- The job: seal a steel plate against the machined iron face under a gearbox.
- All sizes are from the centre of the opening in the iron, which is 65 x 131 mm with 11 mm corners.
- The plate is 91 x 152 mm with 4 mm corners and 5 mm thick.
- Eight M6 screws pass through at x = ±39.5 and y = ±22.5 and ±67.5 mm, in 6.6 mm holes.
- The screws are tightened once and must keep their tension; there are no metal stops between the faces.
- Mineral oil on the inside at up to 0.3 bar, hose water on the outside.
- Space under the gearbox is short, so the joint must stay thin: 1 mm at most.
- Yearly need: 5,000.

With no stops between the faces, the gasket itself carries the full screw force. A soft rubber sheet would creep and let the screws go slack. Aramid fibre sheet 0.5 mm thick is clamped solid and keeps them tight, and both faces are flat enough for so thin a layer.

The outside follows the plate and the inside follows the opening, so no edge hangs into the oil. At the screws this leaves at least 3.7 mm between hole and oil, and at least 2.7 mm between hole and outer edge. Both strips are several times the thickness, so one stroke of a cutting die makes outline, opening and holes together.

The model, in OpenSCAD:

```openscad
// Cover gasket.

$fn = 96;

clear_6 = 6.6;  // clearance hole for M6
fibre_t = 0.5;  // the cover gasket, clamped solid
length = 91;
mouth = [65, 131];
mouth_r = 11;
cover_size = [length, 152];
cover_r = 4;
cover_screws = [for (x = [-39.5, 39.5], y = [-67.5, -22.5, 22.5, 67.5]) [x, y]];

module rectangle_rounded(size, r) {
    offset(r = r)
        square([size[0] - 2 * r, size[1] - 2 * r], center = true);
}

module cover_outline() {
    difference() {
        rectangle_rounded(cover_size, cover_r);
        for (p = cover_screws)
            translate(p)
                circle(d = clear_6);
    }
}

linear_extrude(height = fibre_t)
    difference() {
        cover_outline();
        rectangle_rounded(mouth, mouth_r);
    }
```
